- Presses a drive belt up into a toothed plate, so that the belt pulls a carriage along.
- Datum: the belt's smooth back, on its centreline. The belt is 30 mm wide; the toothed plate above it is 112 mm along the belt and 60 across.
- Four M6 screws come down past the belt's edges, 72 mm apart along it and 46 across. Their tips reach 11 mm below the datum. Nobody can hold a nut there.
- Each screw is tightened to about 8 kN. The belt's pull is up to 1,335 N.
- A fixed deck lies 38 mm below the datum. A guide block stands 32 mm to one side of the centreline.
- Dry, dusty hall; 30 pieces a year.

Since no nut can be held, the plate itself carries the threads: four M6, right through. Steel S235 takes them well, and 10 mm of thickness gives the screws a full 10 mm of thread.

Thickness is settled by bending. The screws sit 23 mm from the centreline and the belt pushes back over only 30 mm, so the stress is 16,000 × (23 − 7.5) / (112 × 10² / 6) = 133 MPa, against a yield of 235. At 6 mm it would be 369 MPa and the plate would stay bent.

The outline of 112 × 60 mm matches the toothed plate, so the belt is pressed along the whole grip. It clears the guide block by 2 mm and the deck by 28. The piece is sawn from flat bar, drilled in a jig and zinc-plated.

The part in OpenSCAD (millimetres):

```openscad
// Clamp presser. z = 0 is its underside; the belt's back, the datum, lies on its top at z = 10. x runs along the belt.

$fn = 96;

CLAMP_L = 112;
CLAMP_W = 60;
CLAMP_HOLES = [72, 46];
PRESSER_T = 10;

t = PRESSER_T;
hole = 6;
eps = 0.01;

function row(count, pitch, middle = 0) =
    [for (k = [0 : count - 1]) middle + pitch * (k - (count - 1) / 2)];

CLAMP_PATTERN = [for (x = row(2, CLAMP_HOLES[0]), y = row(2, CLAMP_HOLES[1])) [x, y]];

module round_bar(d, z0, z1) {
    translate([0, 0, z0])
        cylinder(d = d, h = z1 - z0);
}

module plate() {
    difference() {
        translate([-CLAMP_L / 2, -CLAMP_W / 2, 0])
            cube([CLAMP_L, CLAMP_W, t]);
        for (p = CLAMP_PATTERN)
            translate(p)
                round_bar(hole, -eps, t + eps);
    }
}

plate();
```
